At the seam of a robot joint a 4 mm gap gives a spanner access to the coupling screws, and in use it must be shut against dust and splashes to IP54. From the next link's face, a PTFE slide ring has a shoulder at 2.6 mm and a lip 114 mm across up to 3.8 mm; the housing has a 114 mm neck from 7.8 to 8.7 mm, then widens to 116 mm. Right above the neck the housing's port juts out on one side. The slide ring below its shoulder is 116 mm across, and so is the link for at least 3.5 mm below its face, but for one screw's domed head, 5.7 mm across and centred 4 mm below the face, which stands out by 1.15 mm. The part bridges the two, stays with the housing, and must press the slide ring lightly on the link's face as that turns; fitters take it off and put it back without tools, and 9,000 are needed a year.

A split band would leak at its joint, so this is an endless ring that holds itself by its own stretch. NBR is elastic enough for that and stands grease from the gear.

The moulded bore is 113 mm, 1 mm less than the lip and neck that it grips. To open the seam, a fitter rolls it down over the slide ring and the link, as the port bars the way up. At 116 mm they stretch it by only 2.7%, and it clears the gap when its lower edge is 2.8 mm below the link's face. There it rides up on the domed screw head, which lifts it by 1.15 mm at one spot and hardly adds to the stretch.

Between the two shoulders there are 6.1 mm. The ring is moulded 6.6 mm high, so 0.5 mm of squeeze seals both ends and supplies the push on the slide ring. Its wall is 1.65 mm, and the section is a plain rectangle, so it can't be fitted the wrong way round. It is compression moulded.

The model, in CadQuery:

```python
"""Large flat ring. z points from the next link to the housing; the link's face is at z = -67.5."""

import cadquery as cq

SKIRT_NECK, FLAT_RING_STRETCH, RING_SQUEEZE = 0.9, 1, 0.5

d, out = 116, 67.5
slide_h, band_d = 2.6, 114
rim_t = 3
washer_t, spanner_room = 0.8, 4

rim_top = rim_t - out
skirt = rim_top + washer_t + spanner_room

# Drawn as moulded. Stretched onto the skirt's neck and the slide ring's lip, it shuts the spanner's gap
# and presses the slide ring on the next link's face.
bore, ring_d = band_d - FLAT_RING_STRETCH, d + 0.3
z0, z1 = slide_h - out, skirt + SKIRT_NECK + RING_SQUEEZE

result = (
    cq.Workplane("XY", origin=(0, 0, z0))
    .circle(ring_d / 2)
    .circle(bore / 2)
    .extrude(z1 - z0)
)
```
